Tightening this part squeezes two ferrules onto a 12.7 mm gas tube (12.83 mm at most), which passes through it. Heights are from the top of the fitting body's hexagon.

- Body thread: 3/4-20 UNEF, full from 2.5 to 8.9 mm. Above it a plain 17.3 mm end reaches 10.4 mm.
- Front ferrule: 16.5 mm across.
- Back ferrule: 17.3 mm across. Its rear face slopes 15° from square, rising from 15.96 mm at the rim to 16.41 mm at 13.9 mm diameter.
- From finger tight it advances 1¼ turns, then up to one more over later remakes, without touching the hexagon.
- At least four turns of thread engaged at finger tight.
- Spanner torque 74.5 N·m; thrust 36 kN.
- Everything ends within 29 mm.
- It must not seize on the stainless body.

Thrust settles the hexagon. On 7/8 inch bar, 143 mm² remains outside the thread, so 36 kN gives 252 MPa; 13/16 inch would leave 84 mm² and 429 MPa, too near yield. The stock is cold-drawn 316L with a yield of 515 MPa, sawn and turned, then silver plated inside so that it doesn't seize.

Inside, a 17.7 mm bore is both the thread's minor diameter and the ferrules' chamber. It centres the back ferrule with 0.2 mm all round. The shoulder slopes 15° to match the ferrule's rear face, and ends 13.5 mm from the mouth. That puts the mouth 3.05 mm above the body's hexagon at finger tight, with about 4.4 turns engaged. The two and a quarter turns use 2.86 mm.

The thread is 9.5 mm long, so the body's thread doesn't run out of groove before the mouth reaches the hexagon.

The tube hole, through a round collar, is 12.9 mm with a 0.6 mm chamfer. Thread, shoulder and hole are cut in one chucking.

The model, in build123d:

```python
"""Nut. Heights are from its mouth, which at finger tight is 3.05 mm above the body's hexagon; the collar is on top."""

from math import radians, tan
from build123d import *

EDGE = 0.2  # broken edges
TUBE_BORE = 12.9  # +-0.03, clears the largest tube of 12.83
THREAD_D = 19.05
CHAMFER_ANGLE, CHAMFER_D = 25, 26  # both ends of the hexagon, out past its corners
DRIVE_ANGLE = 15  # from square: the back ferrule's rear face and the nut's shoulder
NUT_AF = 22.225  # 7/8 inch
NUT_L = 17.5
COLLAR_D, COLLAR_H, COLLAR_R = 21.8, 3, 0.5
ENTRY_CHAMFER = 0.6
NUT_BORE = 17.7  # +0.05/-0: the thread's minor diameter, and the ferrules' chamber
NUT_THREAD_L = 9.5  # leaves room for the pull-up and for remakes
SHOULDER_Z = 13.5


def slope(angle):
    return tan(radians(angle))


def chamfer_drop(d, face_d):
    """How far a hexagon's chamfer falls from its round face out to diameter d."""
    return (d - face_d) / 2 * slope(CHAMFER_ANGLE)


CHAMBER_L = SHOULDER_Z - (NUT_BORE - TUBE_BORE) / 2 * slope(DRIVE_ANGLE)


def hexagon(across_flats, face_d, bottom, top):
    """A length of hexagon bar, chamfered at both ends down to a round face."""
    drop = chamfer_drop(CHAMFER_D, face_d)
    with BuildPart() as bar:
        with BuildSketch(Plane.XY.offset(bottom)):
            RegularPolygon(across_flats / 2, 6, major_radius=False)
        extrude(amount=top - bottom)
        with BuildSketch(Plane.XZ):
            Polygon((0, bottom), (face_d / 2, bottom), (CHAMFER_D / 2, bottom + drop),
                    (CHAMFER_D / 2, top - drop), (face_d / 2, top), (0, top), align=None)
        revolve(axis=Axis.Z, mode=Mode.INTERSECT)
    return bar.part


def ring(part, d, z):
    """The round edge of diameter d at height z."""
    return part.edges().filter_by(GeomType.CIRCLE).filter_by(
        lambda edge: abs(2 * edge.radius - d) + abs(edge.arc_center.Z - z) < 0.01)


with BuildPart() as nut:
    add(hexagon(NUT_AF, COLLAR_D, 0, NUT_L - COLLAR_H))
    with BuildSketch(Plane.XY.offset(NUT_L)):
        Circle(COLLAR_D / 2)
    extrude(amount=-COLLAR_H)
    with BuildSketch(Plane.XZ):
        Polygon((0, 0), (THREAD_D / 2, 0), (THREAD_D / 2, NUT_THREAD_L), (NUT_BORE / 2, NUT_THREAD_L),
                (NUT_BORE / 2, CHAMBER_L), (TUBE_BORE / 2, SHOULDER_Z), (0, SHOULDER_Z), align=None)
    revolve(axis=Axis.Z, mode=Mode.SUBTRACT)
    with Locations((0, 0, NUT_L)):
        CounterSinkHole(TUBE_BORE / 2, TUBE_BORE / 2 + ENTRY_CHAMFER, counter_sink_angle=90)
    fillet(ring(nut, COLLAR_D, NUT_L), COLLAR_R)
    chamfer(ring(nut, THREAD_D, 0), EDGE)

result = nut.part
```
